On a robot's camera mast, a micro servo lies on its side and tilts the camera. An upright piece must hold it above a turning platform.

Requirements, from the platform's upper face and the piece's centre line:
- The platform is 2.5 mm thick and 24 mm wide along the piece. It has a 3.2 mm hole on the centre line and slots, 4 mm long plus 0.3 mm play and 2.8 mm wide, centred 7 mm to each side.
- The servo case is 22.5 x 12 mm, centred 16.2 mm up. Its lug holes take M2 screws and are 28 mm apart; the lugs span 32.3 mm.
- Stall torque is 0.16 N m in the plane of the piece.
- Pupils assemble it with a screwdriver and may take it apart often.
- Quantity: 2,000 a year, indoors.

The platform's slots suggest a flat plate standing on tabs. I cut it from 2.5 mm black acrylic by laser, which leaves 0.3 mm of play in the slots.

Two 4 mm tabs locate it. One M3 screw from below pulls it down into a nut trapped in a T-shaped slot. Threads cut in acrylic would wear with repeated assembly; the steel nut does not. The slot is 6.5 mm deep, and 3.45 mm of acrylic remains between it and the servo opening.

The opening is 23 x 12.5 mm, for a slip fit round the case, with M2 clearance holes at 28 mm. The plate is 37 mm wide, so it supports the full 32.3 mm of the lugs. Its foot narrows to 21 mm to stand within the platform. At 26.5 mm high, it keeps 4 mm of material above the opening.

The model, in FreeCAD:

```python
"""Servo cheek."""

import FreeCAD as App
import Part
from FreeCAD import Vector

CLEAR = {2: 2.2, 2.5: 2.7, 3: 3.2}  # clearance holes
NUT = {2: (4, 1.6), 3: (5.5, 2.4)}  # ISO 4032: across flats, high
SERVO_L = 22.5
SERVO_W = 12
LUG_HOLES = 28
SERVO_PLAY = 0.5
ACRYLIC_T, TAB_PLAY, CORNER_R = 2.5, 0.3, 1.5
CHEEK_L = 37
CHEEK_H = 26.5
FOOT_L = 21
FOOT_H = 5
CHEEK_TAB = (7, 4)
TILT_UP = 16.2
NUT_FROM_EDGE, T_SLOT_L = 2.8, 6.5
SIDES = (1, -1)  # toward +x, toward -x


def block(length, width, y, x=0):
    """As thick as the sheet, centred on x, from y into +y."""
    return Part.makeBox(length, width, ACRYLIC_T, Vector(x - length / 2, y, 0))


def t_slot():
    """For an M3 screw and its trapped nut, from an edge at y = 0 into +y."""
    screw = block(CLEAR[3], T_SLOT_L + 1, -1)
    nut = block(NUT[3][0] + TAB_PLAY, NUT[3][1] + TAB_PLAY, NUT_FROM_EDGE)
    return screw.fuse(nut)


def cheek_blank():
    """x from the piece's centre line, y up from the platform's upper face."""
    plate = block(CHEEK_L, CHEEK_H - FOOT_H, FOOT_H)
    corners = [e for e in plate.Edges if e.BoundBox.ZLength > ACRYLIC_T / 2]
    plate = plate.makeFillet(CORNER_R, corners)
    foot = block(FOOT_L, FOOT_H, 0)
    tabs = [block(CHEEK_TAB[1], ACRYLIC_T, -ACRYLIC_T, way * CHEEK_TAB[0]) for way in SIDES]
    blank = plate.multiFuse([foot] + tabs).removeSplitter()
    blank = blank.cut(t_slot())
    for way in SIDES:
        blank = blank.cut(Part.makeCylinder(CLEAR[2] / 2, ACRYLIC_T, Vector(way * LUG_HOLES / 2, TILT_UP, 0)))
    return blank


servo_w = SERVO_W + SERVO_PLAY
window = block(SERVO_L + SERVO_PLAY, servo_w, TILT_UP - servo_w / 2)
cheek = cheek_blank().cut(window).removeSplitter()

result = cheek
Part.show(result)
```
